- Joins the intake cage of an underwater scooter to its nozzle, and encloses the duct round the propeller.
- Datum: the nozzle's shoulder, z 0; the cage's shoulder is at z 45. The part fills the space between.
- Cage: male M67 × 1.5, 9 long from its shoulder, the first 2.3 without full thread; outside Ø70. Its liner reaches down inside to z 9.5, Ø65 at most.
- Nozzle: male M66 × 1.5, also 9 long with 2.3 of run-out; outside Ø68.6.
- Both male threads are 0.2 undersize, for sand.
- Ashore, the scooter's 1.5 kg stands on the nozzle and so on this part; it must take knocks.
- Unscrewed by hand to reach the propeller.
- Sea water; 20,000 a year.

This is the part that hits rocks and boat decks, and it must stay round for two fine threads. Aluminium tube does that with a thin wall, so I turn it from 6063-T6 tube and part it off.

Outside it is 70 mm, flush with the cage, and curves in over the last 12 mm to meet the nozzle at 68.6 mm.

Each end has its thread within the first 9 mm. The first 2.7 mm of each mouth is plain and 0.3 mm over the thread's diameter: it clears the partner's run-out and centres it. Between the threads the bore is relieved to 67.6 mm, so both threading tools run out freely and the liner stands clear. The wall is thinnest there and at the nozzle's mouth, a little over 1 mm.

It is anodised all over against sea water, threads included; the partners' 0.2 mm of play leaves room for the film.

The model, in build123d:

```python
"""Duct sleeve."""

from build123d import *

Z_SLEEVE = 26
Z_LIP = 71
DUCT_R = 35
THROAT_R = 30.6
CAGE_THREAD = 67
NOZZLE_THREAD = 66
DUCT_THREAD_L = 9
RUN_OUT = 2.3
SLEEVE_L, SLEEVE_END_R, SLEEVE_TAPER = Z_LIP - Z_SLEEVE, 34.3, 12


def outline(points, plane=Plane.XZ):
    """A closed sketch. A point's third number is the radius of the arc that leads to it, clockwise if positive."""
    with BuildSketch(plane) as sketch:
        with BuildLine():
            for a, b in zip(points, points[1:] + points[:1]):
                if len(b) > 2:
                    RadiusArc(a[:2], b[:2], b[2])
                else:
                    Line(a[:2], b[:2])
        make_face()
    return sketch.sketch


def band(r0, r1, z0, z1):
    """The section of a plain ring."""
    return outline([(r0, z0), (r1, z0), (r1, z1), (r0, z1)])


SLEEVE_OUTSIDE = [(DUCT_R - 0.2, SLEEVE_L), (DUCT_R, SLEEVE_L - 0.2), (DUCT_R, SLEEVE_TAPER), (SLEEVE_END_R, 0, 103)]
MOUTH_L, MOUTH_PLAY = RUN_OUT + 0.4, 0.15
SLEEVE_RELIEF = (CAGE_THREAD / 2 + 0.3, DUCT_THREAD_L, SLEEVE_L - DUCT_THREAD_L)  # radius, from, to

with BuildPart() as sleeve:
    revolve(outline([*SLEEVE_OUTSIDE, (NOZZLE_THREAD / 2, 0), (NOZZLE_THREAD / 2, SLEEVE_L / 2),
                     (CAGE_THREAD / 2, SLEEVE_L / 2), (CAGE_THREAD / 2, SLEEVE_L)]), Axis.Z)
    revolve(band(THROAT_R, *SLEEVE_RELIEF), Axis.Z, mode=Mode.SUBTRACT)
    # each mouth clears its partner's run-out, and centres it
    revolve(band(THROAT_R, NOZZLE_THREAD / 2 + MOUTH_PLAY, 0, MOUTH_L), Axis.Z, mode=Mode.SUBTRACT)
    revolve(band(THROAT_R, CAGE_THREAD / 2 + MOUTH_PLAY, SLEEVE_L - MOUTH_L, SLEEVE_L), Axis.Z, mode=Mode.SUBTRACT)

result = sleeve.part
```
